Seal the cable-side cover of a robot's forearm against oil mist and fine swarf. 300 are needed yearly.

Take the wrist centre as datum, x toward the tool and z up, in the plane of the joint. The joint's edge is an arc of radius 36 round the datum. Tangent lines lead from it to arcs of radius 300 about (-115, ±252.5), and then to straight edges at z = ±47.5. It is cut off square at x = -190. The cover's land is 3 mm wide along the edge and 11 mm at the square end.

Seven M3 screws pass through at (32, 0), (-185.5, ±42.5), (-83, ±41.5) and (-17, ±34).

The closed joint leaves a gap of 0.5 mm. The cover comes off for repairs, and nothing may show outside its edge.

Oil mist points to nitrile rubber. A flat frame can be laser cut from sheet, so it needs no mould or cutting die at 300 a year.

The sheet is 0.6 mm thick, and the screws squeeze it by 0.1 mm into the 0.5 mm gap. The frame lies 0.2 mm inside the joint's edge, so that it doesn't show. It is 3.6 mm wide along the sides, which covers the 3 mm land, and 10.8 mm at the square end.

Each screw has a 3.4 mm hole. At five of them the frame widens into a round lug of 9.5 mm; at the two in the square end it is wide enough already. The rubber then seals round the screw, and the screws hold the thin frame in place. The foremost screw stands only 4 mm from the edge, so its lug runs into the nose and no narrow slit is left between them. The strip that the program adds there lies within the two and changes nothing.

CAD program (OpenSCAD, mm):

```openscad
// Forearm gasket, laid flat: the brief's z is y here, and z is the thickness.

$fn = 96;

eps = 0.01;
CLEAR = 3.4;  // for an M3 screw
COVER_ROOT = -191;
NOSE_R = 36;
// circles as [x, y, r]
FOREARM_OUTLINE = [[-215, -39.5, 8], [-115, 252.5, 300], [0, 0, NOSE_R], [-115, -252.5, 300], [-215, 39.5, 8]];
FOREARM_SCREWS = [[32, 0], for (p = [[-185.5, 42.5], [-83, 41.5], [-17, 34]], s = [-1, 1]) [p.x, s * p.y]];

GASKET_T = 0.6;  // as cut; the screws squeeze it to 0.5
LUG = 9.5;
ARC_STEPS = 64;

// The direction from a circle's centre to where the line from a to b touches it.
function normal(a, b) =
    atan2(b.y - a.y, b.x - a.x) - acos((a[2] - b[2]) / norm([b.x - a.x, b.y - a.y]));

// The outline round circles, anticlockwise.
function taut(circles, grow = 0) =
    let (n = len(circles))
    [for (k = [0 : n - 1])
        let (
            c = circles[k],
            r = c[2] + grow,
            come = normal(circles[(k + n - 1) % n], c),
            go = normal(c, circles[(k + 1) % n]),
            sweep = (go - come + 720) % 360
        )
        for (i = [0 : ARC_STEPS])
            let (a = come + sweep * i / ARC_STEPS)
            [c.x + r * cos(a), c.y + r * sin(a)]
    ];

// A side cover's outline laid flat, as far as it lies beyond x0.
module side_outline(circles, inset, x0) {
    intersection() {
        polygon(taut(circles, -inset));
        translate([x0, -99]) square([99 - x0, 198]);
    }
}

module at_screws(screws) {
    for (p = screws) translate(p) children();
}

// A frame between two outlines, with a lug at each screw.
// The first child is the outside, the second the inside.
module flat_gasket(screws, clear, lug) {
    difference() {
        linear_extrude(GASKET_T) children(0);
        translate([0, 0, -eps]) linear_extrude(GASKET_T + 2 * eps) {
            difference() {
                children(1);
                at_screws(screws) circle(d = lug);
            }
            at_screws(screws) circle(d = clear);
        }
    }
}

flat_gasket(FOREARM_SCREWS, CLEAR, LUG) {
    side_outline(FOREARM_OUTLINE, 0.2, COVER_ROOT + 1.2);
    difference() {
        side_outline(FOREARM_OUTLINE, 3.8, COVER_ROOT + 12);
        translate([FOREARM_SCREWS[0].x + 5, 0]) square([10, LUG], center = true);
    }
}
```
